This wall closes the back of a survey drone's flat body against dust. It stands between two 3 mm plates whose inner faces are 54 mm apart. Measured from the wall's middle, each plate has two slots centred 92 mm to the left and right, 2.2 mm wide and straight for 24 mm. The corners of two metal blocks stand 244.6 mm apart at the wall's ends. A hollow panel of 140 x 52 mm sits on the outer face, with screw posts for 2.9 mm tapping screws 56 mm to each side and 16 mm above and below the middle. A button and a socket, both 12 mm across, sit in it at the middle and 24 mm to one side; they reach 4 mm past its open back, and their leads run on into the body. Other parts hold the plates apart, so the wall only takes a thumb's push on the button. It must lift out once the upper plate is off. We need 60 a year.

The wall carries almost nothing, so 2 mm phenolic laminate is enough, and it enters the 2.2 mm slots with 0.2 mm to spare. Routing gives the whole shape from flat sheet without tooling.

The body of the wall is 53.9 mm high, 0.1 mm less than the gap. Four tabs, 24 mm wide, bring it to 60 mm, so they end flush with the plates' outer faces and hold the wall without glue or screws. A router leaves rounded inner corners, which would keep the edge off the plate; 3.4 mm reliefs at the tab roots remove them. At 243 mm long, the wall leaves 0.8 mm to the block at each end. These slits, and the 1.7 mm high openings that the reliefs leave at the plates, would let dust in, so adhesive tape 15 mm wide covers them from inside. Four pieces 40 mm long go on before the wall drops in, each across the two reliefs of one tab; they end flush with the edge of the wall's body and keep off the tab, which has only 0.2 mm to spare in its slot. Once the wall stands, a full-height piece closes the slit at each end, half on the wall and half on the block, before the upper plate goes on. Only these two have to peel off when the wall lifts out.

An opening of 76 x 30 mm with 8 mm corners lets the button, socket and leads through and stays under the panel on all sides. Four 3.4 mm holes match the panel's screw posts.

The model, in build123d:

```python
"""Rear wall. It lies on its inner face, with its middle at the origin; y is up in the drone.
Tape on the inner face, not drawn, closes the reliefs and the slits at the ends."""

from build123d import *

CLEAR = {2.5: 2.9, 3: 3.4, 4: 4.5, 5: 5.5, 6.35: 6.8}
BLOCK = 54  # gap between the plates' inner faces
PLATE_T = 3  # cotton phenolic: its give keeps the arms' sway slower than the rotors, so no stiffer sheet may replace it
WALL_T = 2
WALL_L = 243
TAB_L = 24
TAB_AT = 92
PANEL_OPENING = (76, 30)


def corners(x, y):
    return [(x, y), (-x, y), (-x, -y), (x, -y)]


PANEL_SCREWS = corners(56, 16)
DOWN = (Align.CENTER, Align.CENTER, Align.MAX)
Z = Vector(0, 0, 1)


def facing(point, way):
    """A place whose z axis points that way."""
    return Location(Plane(Vector(point), z_dir=way))


def level(points, z):
    return [(x, y, z) for x, y in points]


def across(width):
    return -width / 2, width / 2


def bores(points, out, d, depth, mode=Mode.SUBTRACT):
    """Holes in a face that looks along out."""
    with Locations(*[facing(p, out) for p in points]):
        Cylinder(d / 2, depth, align=DOWN, mode=mode)


def round_holes(points, d):
    with Locations(*points):
        Circle(d / 2, mode=Mode.SUBTRACT)


def make_side_wall():
    with BuildPart() as wall:
        with BuildSketch():
            Rectangle(WALL_L, BLOCK - 0.1)
            with Locations((TAB_AT, 0), (-TAB_AT, 0)):
                Rectangle(TAB_L, BLOCK + 2 * PLATE_T)
            for end in across(TAB_L):
                round_holes(corners(TAB_AT + end, BLOCK / 2), CLEAR[3])  # cutter reliefs
        extrude(amount=WALL_T)
    return wall.part


with BuildPart() as wall:
    add(make_side_wall())
    with BuildSketch():
        RectangleRounded(*PANEL_OPENING, 8)
    extrude(amount=WALL_T, mode=Mode.SUBTRACT)
    bores(level(PANEL_SCREWS, WALL_T), Z, CLEAR[3], WALL_T)

result = wall.part
```
